Design the rear end shield of a servo motor, which supports the floating ball bearing and holds the angle sensor true to it, sealed to IP54. Measured outward from the end of the motor's body: the body has a 178 mm bore 10 mm deep and eight M8 threads on a 195 mm circle, first at 22.5 degrees; a steel bearing liner, 97.1 mm across, lies from -16 to 17 mm and is pushed outward by 250 N; the sensor's 52.4 mm body starts at 20 mm and is 19 mm long to its step, where a ring with three M4 screws on a 64 mm circle clamps it; a cover 133 mm across, with a 144 mm flange whose O-ring lies in a groove from 132 to 137 mm across, seats at 23 mm with four M4 screws through the flange's ears, on a 149 mm circle, and under it a snap-in socket needs a 20 x 6.5 mm slot 60 mm above the axis. The shaft between bearing and sensor is 25 mm thick, and 6,000 shields are needed a year.

Bearing and sensor share one casting, so no joint between castings comes between their axes. Die-cast A380 suits the number and the many ribs and bosses.

The liner's seat is bored to 97 mm for a shrink fit and ends in a floor at 17 mm, which takes the 250 N. Three millimetres further out begins the sensor's seat, in a tower 62 mm across. I turn the tower's end to 38.6 mm, 0.4 mm below the sensor's step, so that the clamping ring always lands on the sensor first.

The cover's face is turned at 23 mm. Between it and the outer edge runs a ribbed recess, which keeps the walls near 5 mm. Round scallops over the M8 screws let a tool reach their seats on the 11 mm plate. The spigot measures 177.99 mm, a locating fit, and has a groove for an O-ring.

The part in build123d (millimetres):

```python
"""Rear shield."""

import functools
import math
from build123d import *

FRAME = 200
STOCK = 0.6  # on the machined faces of die castings
NOSE = 0.4  # radius in turned inside corners
LEAD_IN = 0.5
PITCH = {3: 0.5, 4: 0.7, 5: 0.8, 8: 1.25, 12: 1.75}
TAP_DRILL = {3: 2.5, 4: 3.3, 5: 4.2, 8: 6.8, 12: 10.2}
CLEAR = {3: 3.4, 4: 4.5, 5: 5.5, 8: 9}
TIE_CIRCLE, TIE_COUNT, TIE_START = 195, 8, 22.5  # the M8 screws
WEB = 5
SPIGOT_D, SPIGOT_PLAY, SPIGOT_L, SPIGOT_BORE = 178, 0.01, 9, 167  # a locating fit in the body's bore
GLAND_D = 175
GLAND_W = 2.65
GLAND_AT = 3.5
FLAT = 99
VALLEY_R = 98
REAR_D, REAR_T, PAD_W = 206, 11, 95
RIM_D, RIM_H, SCALLOP_D = 188, 23, 17
DISH_IN, DISH_OUT, DISH_FLOOR = 70.5, 89, 5  # the ribbed recess in its back
BUSH_D = 97
BUSH_MOUTH = -16
BUSH_FLOOR = 17
BUSH_BORE = 76
REAR_SLEEVE_D = 108
RESOLVER_D = 52.4
RESOLVER_STEP = 19
RESOLVER_SEAT = 20
RESOLVER_STOP_D = 47
TOWER_D = 62
CLAMP_DISH = 0.4  # the resolver stands so far above the tower's turned face
TOWER_H = RESOLVER_SEAT + RESOLVER_STEP - CLAMP_DISH
CLAMP_D = 76
CLAMP_CIRCLE = 64
CLAMP_START = 30
WIRE_HOLE_AT, WIRE_HOLE_L, WIRE_HOLE_W = 60, 20, 6.5  # takes the feedback harness's socket
COVER_CIRCLE = 149
M4_THREAD = 10


def polar(radius, angle):
    return radius * math.cos(math.radians(angle)), radius * math.sin(math.radians(angle))


def ring_of(circle, count, start):
    """The places of a hole circle."""
    return [polar(circle / 2, start + 360 * k / count) for k in range(count)]


def outline(points, plane=Plane.XY):
    """A sketch through points (x, y), or (x, y, radius) where the corner is rounded."""
    with BuildSketch(plane) as sketch:
        with BuildLine():
            Polyline(*[p[:2] for p in points], close=True)
        make_face()
        for x, y, radius in (p for p in points if len(p) == 3):
            fillet(sketch.vertices().sort_by_distance((x, y, 0))[0], radius)
    return sketch.sketch


def section(points):
    """The half section of a round piece, through points (r, z)."""
    return outline(points, Plane.XZ)


def drawn_down(plan, top, deep, angle, radius=0):
    """The faces of a plan at z = top, each extruded downward with so many degrees of draft, and a radius at the bottom."""
    solids = []
    for face in plan.faces():
        with BuildPart() as prism:
            extrude(face, amount=deep, dir=(0, 0, -1))
            draft(prism.faces().filter_by(Axis.Z, reverse=True), Plane.XY, -angle)
            if radius:
                fillet(prism.faces().sort_by(Axis.Z)[0].edges(), radius)
        solids.append(Pos(Z=top) * prism.solid())
    return solids


def drilled(d, thread):
    """How deep the tap drill's full diameter goes."""
    return thread + math.ceil(3 * PITCH[d])


@functools.cache
def tapped(d, thread):
    """A blind tapped hole, from z = 0 downward, with the drill's point."""
    core, deep = TAP_DRILL[d] / 2, drilled(d, thread)
    with BuildPart() as hole:
        revolve(section([(0, 0), (d / 2, 0), (d / 2, -thread), (core, -thread), (core, -deep), (0, -deep - 0.6 * core)]), Axis.Z)
    return hole.part


def post(d, high, angle=2):
    """A drafted boss or core pin: d across at z = 0, wider toward z = high."""
    with BuildPart() as cone:
        wide = d / 2 + abs(high) * math.tan(math.radians(angle))
        revolve(section([(0, 0), (d / 2, 0), (wide, high), (0, high)]), Axis.Z)
    return cone.part


def spigot_section(face, way):
    """A shield's spigot as turned, from its end to the seat face at z = face; it points along way."""
    r, end, groove = (SPIGOT_D - SPIGOT_PLAY) / 2, face + way * SPIGOT_L, face + way * GLAND_AT
    return [(r - 0.8, end), (r, end - way * 0.8), (r, groove + way * GLAND_W), (GLAND_D / 2, groove + way * GLAND_W), (GLAND_D / 2, groove), (r, groove), (r, face, NOSE)]


TIE_HOLES = ring_of(TIE_CIRCLE, TIE_COUNT, TIE_START)
CLAMP_HOLES = ring_of(CLAMP_CIRCLE, 3, CLAMP_START)
COVER_HOLES = ring_of(COVER_CIRCLE, 4, 45)


def rear_shield_casting():
    spigot, inner, rim, sleeve = SPIGOT_D / 2 + STOCK, SPIGOT_BORE / 2, RIM_D / 2, REAR_SLEEVE_D / 2
    face, bush, seat, tower = RIM_H + STOCK, BUSH_D / 2 - STOCK, RESOLVER_D / 2 - STOCK, TOWER_D / 2
    with BuildPart() as casting:
        with BuildSketch(Plane.XY.offset(-STOCK)) as plate:
            Circle(REAR_D / 2)
            Rectangle(2 * FLAT, 2 * FLAT, mode=Mode.INTERSECT)
            Rectangle(2 * FLAT, PAD_W)
            Rectangle(PAD_W, 2 * FLAT)
            fillet(plate.vertices(), 2)
        extrude(amount=REAR_T + STOCK, taper=1.5)
        Cylinder(spigot - 1.5, 4 * REAR_T, mode=Mode.SUBTRACT)
        revolve(section([
            (inner, -SPIGOT_L), (spigot - 0.2, -SPIGOT_L), (spigot + 0.1, 0), (rim + 0.3, 1), (rim - 0.3, face, 1.5),
            (tower + 0.5, face, 1), (tower, TOWER_H + STOCK), (seat + 0.3, TOWER_H + STOCK), (seat - 0.3, RESOLVER_SEAT + STOCK),
            (RESOLVER_STOP_D / 2, RESOLVER_SEAT + STOCK), (RESOLVER_STOP_D / 2 + 0.3, BUSH_FLOOR - STOCK), (seat + 1, BUSH_FLOOR - STOCK),
            (seat + 3, RIM_H - WEB + 1, 1), (BUSH_BORE / 2 - 2, RIM_H - WEB + 1, 1), (BUSH_BORE / 2 - 1, BUSH_FLOOR - STOCK), (bush - 0.5, BUSH_FLOOR - STOCK),
            (bush + 0.4, BUSH_MOUTH), (sleeve, BUSH_MOUTH), (sleeve + 0.8, RIM_H - WEB, 1.5), (DISH_IN - WEB, RIM_H - WEB, 1.5),
            (DISH_IN - WEB + 0.6, DISH_FLOOR - WEB), (inner - 0.6, DISH_FLOOR - WEB, 1.5)]), Axis.Z)
        revolve(section([(DISH_OUT + 0.7, face), (DISH_OUT, DISH_FLOOR, 1.5), (DISH_IN + 0.7, DISH_FLOOR, 1.5), (DISH_IN, face)]), Axis.Z, mode=Mode.SUBTRACT)
        # pockets in the seat face between the screws
        with BuildSketch(mode=Mode.PRIVATE) as pockets:
            Circle(VALLEY_R - 2)
            Circle(spigot + 1.4, mode=Mode.SUBTRACT)
            with Locations(*TIE_HOLES):
                Circle(SCALLOP_D / 2, mode=Mode.SUBTRACT)
            fillet(pockets.vertices(), 1.5)
        add([Rot(X=180) * pocket for pocket in drawn_down(pockets.sketch, STOCK, REAR_T - 4, 4, 0.8)], mode=Mode.SUBTRACT)
        # ribs in the recess and round the bearing sleeve
        with BuildSketch(Plane.XY.offset(DISH_FLOOR - 1)):
            with PolarLocations((DISH_IN + DISH_OUT) / 2, 8):
                Rectangle(DISH_OUT - DISH_IN + 4, 4)
        extrude(amount=RIM_H - DISH_FLOOR - 1, taper=2.5)
        with BuildSketch(mode=Mode.PRIVATE) as ribs:
            with PolarLocations((sleeve + DISH_IN - WEB) / 2 + 1, TIE_COUNT, TIE_START):
                Rectangle(DISH_IN - WEB - sleeve + 4, 4)
        add(drawn_down(ribs.sketch, RIM_H - WEB + 1, RIM_H - DISH_FLOOR - 1, 2.5))
        with BuildSketch(Plane.XY.offset(DISH_FLOOR - 1)):
            with Locations(*TIE_HOLES):
                Circle(SCALLOP_D / 2 + 4)
            Circle(rim - 1, mode=Mode.INTERSECT)
        extrude(amount=face - DISH_FLOOR + 1, taper=2.5)
        with BuildSketch(Plane.XY.offset(DISH_FLOOR - 1)):
            with PolarLocations(COVER_CIRCLE / 2, 4, 45):
                Circle(4.7)
                Rectangle(COVER_CIRCLE / 2 - DISH_IN + 1.5, 2 * 4.7, align=(Align.MAX, Align.CENTER))
        extrude(amount=face - DISH_FLOOR + 1, taper=2)
        with Locations(*[(x, y, TOWER_H + STOCK) for x, y in CLAMP_HOLES]):
            add(post(8, RIM_H - TOWER_H - 1))
        with BuildSketch(Plane.XY.offset(RIM_H - WEB - 2)):
            with Locations((0, WIRE_HOLE_AT)):
                SlotOverall(WIRE_HOLE_L, WIRE_HOLE_W)
        extrude(amount=WEB + 2 + STOCK, taper=-6, mode=Mode.SUBTRACT)
        with Locations(*[(x, y, REAR_T) for x, y in TIE_HOLES]):
            add(post(SCALLOP_D, RIM_H), mode=Mode.SUBTRACT)
            with Locations((0, 0, -REAR_T - STOCK)):
                add(post(CLEAR[8] - 2, REAR_T + 1), mode=Mode.SUBTRACT)
    return casting.part


BUSH_BORED = [(BUSH_D / 2 + LEAD_IN, BUSH_MOUTH), (BUSH_D / 2, BUSH_MOUTH + LEAD_IN), (BUSH_D / 2, BUSH_FLOOR, NOSE), (RESOLVER_STOP_D / 2 - 1, BUSH_FLOOR)]
RESOLVER_BORED = [(RESOLVER_D / 2 + LEAD_IN, TOWER_H), (RESOLVER_D / 2, TOWER_H - LEAD_IN), (RESOLVER_D / 2, RESOLVER_SEAT, NOSE), (RESOLVER_STOP_D / 2 - 1, RESOLVER_SEAT)]
BACK_TURNED = [(CLAMP_D / 2 + 4, RIM_H + 1), (CLAMP_D / 2 + 4, RIM_H, NOSE)]

with BuildPart() as shield:
    add(rear_shield_casting())
    revolve(section([*spigot_section(0, -1), (FRAME, 0), (FRAME, -SPIGOT_L)]), Axis.Z, mode=Mode.SUBTRACT)
    revolve(section([*BUSH_BORED, (RESOLVER_STOP_D / 2 - 1, BUSH_MOUTH)]), Axis.Z, mode=Mode.SUBTRACT)
    revolve(section([*RESOLVER_BORED, (RESOLVER_STOP_D / 2 - 1, TOWER_H)]), Axis.Z, mode=Mode.SUBTRACT)
    revolve(section([*BACK_TURNED, (FRAME, RIM_H), (FRAME, RIM_H + 1)]), Axis.Z, mode=Mode.SUBTRACT)
    split(bisect_by=Plane.XY.offset(TOWER_H), keep=Keep.BOTTOM)
    with Locations(*TIE_HOLES):
        Hole(CLEAR[8] / 2)
    with Locations(*[(x, y, RIM_H) for x, y in COVER_HOLES], *[(x, y, TOWER_H) for x, y in CLAMP_HOLES]):
        add(tapped(4, M4_THREAD), mode=Mode.SUBTRACT)

result = shield.part
```
